- Upright between two doors in the side of a vehicle; the doors' latches catch behind it. Behind it is the opening through which a battery, 342 wide, is pulled out.
- Datum: floor, middle of the opening and the side plate's outer face.
- Opening in the side plate: ±185 wide, 105 to 430 high. M5 threads at ±30, heights 95 and 450.
- Latch cams turn in just behind the datum face, at height 227. Their tips reach to 32 from the middle.
- Latch bodies begin 67 from the middle.
- The doors' inner faces are 20.5 out. Foam buffers sit between, at ±28, height 272.
- A contact edge below reaches up to 81.
- Someone may pull each shut door with 50 N.
- Two per vehicle: 80 a year.

It crosses the battery's way out, so it has to come off: a flat strip with four screws, not a welded post.

The cams reach to 32 from the middle and the latch bodies start at 67. A width of 96 puts the edges at 48, so each cam has 16 mm to hold on to and 19 remain to the latch body. The strip runs from 87, just above the contact edge, to 462, past the upper screws.

Pulling both doors bends it between its screws with 100 N x 132 x 223 / 355 = 8.3 N m. In 3 mm S235 that is 58 MPa, and the strip leaves 17.5 for the buffers.

It is cut by laser with its four 5.5 holes and corner radii of 4, then powder coated. With no bend or thread, a bent one is quickly replaced.

The part in CadQuery (millimetres):

```python
"""Mullion. The latches catch behind it. Y is up from the floor, and Z points outward from the side plate's outer face."""

import cadquery as cq

DOOR_Z = 87
MULLION_SCREWS = [(x, z) for x in (-30, 30) for z in (95, 450)]
FREE = {3: 3.4, 4: 4.5, 5: 5.5, 6: 6.6, 8: 9, 10: 11, 12: 13.5}

result = (
    cq.Workplane("XY")
    .center(0, (DOOR_Z + 462) / 2)
    .rect(96, 462 - DOOR_Z)
    .extrude(3)
    .edges("|Z")
    .fillet(4)
    .cut(cq.Workplane("XY").pushPoints(MULLION_SCREWS).circle(FREE[5] / 2).extrude(3))
)
```
